In a small winch, a carriage moves a tether guide to and fro so that the turns lie side by side. Design that carriage; we build 150 winches a year.

Datum: the centre of the top face of a miniature guide block that runs along y. Its four M3 threads are at x ±10, y ±7.5. The lead screw's nut has its axis along y at x 40, z 12, a 10.2 mm body, and a flange that bears at y -13 with two screws 8 mm either side of the axis. A beam load cell, 12.7 mm square, lies along x with its underside at z 11. It is fixed by M4 screws at x -17 and -2 and covers everything between x -77 and 3.

The tether pushes the guide along y with up to 39 N, and a stalled drive can push with 120 N. It's dry but dusty in there.

Three bought parts meet here on three different planes. Milling that from solid takes several set-ups, and a mould won't pay at 150 a year, so I have it sintered in PA12, which needs no tool.

The body is a plate 53 × 26 mm and 11 mm thick, which brings the load cell to its height. The cell covers part of the guide block, so the M3 heads are sunk 4 mm and stay 1 mm below it. PA12 holds a fine thread poorly, so the cell's M4 screws go into heat-set brass inserts.

A lug 10 mm thick and 26 mm wide rises beside the plate for the nut. It has a 10.5 mm hole and two pilot holes for tapping screws. It joins the plate over a section of 10 × 11 mm, the weakest place. A stalled drive gives 120 × 12 = 1,440 N mm there, or about 8 MPa of bending, with a little twist besides, which PA12 bears easily.

CAD program (FreeCAD, mm):

```python
"""Carriage. The brief's datum, the centre of the guide block's top face, lies at x 45, y 0, z 78 here; the axes run the same way."""

import FreeCAD as App
import Part
from FreeCAD import Vector

PAN_Z = 62
PAN_T = 3
FLOOR_Z = PAN_Z + PAN_T
RAIL_X = 45
SCREW_X = 85
SCREW_Z = 90
CARRIAGE_Z, CARRIAGE_T, CARRIAGE_W, BLOCK_HOLES = FLOOR_Z + 13, 11, 26, (20, 15)
CELL_FIXED = (28, 43)
CELL_Z = CARRIAGE_Z + CARRIAGE_T
INSERT_SEATS = {4: 5.6, 8: 9.6, 10: 12}  # thread of a heat-set insert: its hole
Y = Vector(0, 1, 0)
Z = Vector(0, 0, 1)


def span(half, middle=0):
    return (middle - half, middle + half)


def square(half_x, half_y):
    return [(x, y) for x in span(half_x) for y in span(half_y)]


def block(x, y, z):
    return Part.makeBox(x[1] - x[0], y[1] - y[0], z[1] - z[0], Vector(x[0], y[0], z[0]))


def hole(starts, way, d):
    return [Part.makeCylinder(d / 2, way.Length, Vector(*p), way) for p in starts]


def at(points, z):
    return [(x, y, z) for x, y in points]


CARRIAGE_SCREWS = [(RAIL_X + u, v) for u, v in square(BLOCK_HOLES[0] / 2, BLOCK_HOLES[1] / 2)]
NUT_SCREWS = [(x, SCREW_Z) for x in span(8, SCREW_X)]

carriage = block((CELL_FIXED[0] - 8, SCREW_X - 12), span(CARRIAGE_W / 2), (CARRIAGE_Z, CELL_Z))
carriage = carriage.fuse(
    block(span(13, SCREW_X), (-CARRIAGE_W / 2, 10 - CARRIAGE_W / 2), (CARRIAGE_Z, SCREW_Z + 12))
).removeSplitter()
carriage = carriage.cut(hole([(SCREW_X, -CARRIAGE_W / 2, SCREW_Z)], Y * 10, 10.5))
carriage = carriage.cut(hole([(x, -CARRIAGE_W / 2, z) for x, z in NUT_SCREWS], Y * 10, 2.3))
carriage = carriage.cut(hole(at(CARRIAGE_SCREWS, CARRIAGE_Z), Z * CARRIAGE_T, 3.4))
carriage = carriage.cut(hole(at(CARRIAGE_SCREWS, CARRIAGE_Z + 7), Z * 4, 6.2))
carriage = carriage.cut(hole([(x, 0, CELL_Z) for x in CELL_FIXED], Z * -9, INSERT_SEATS[4]))  # M4 inserts

result = carriage
Part.show(result)
```
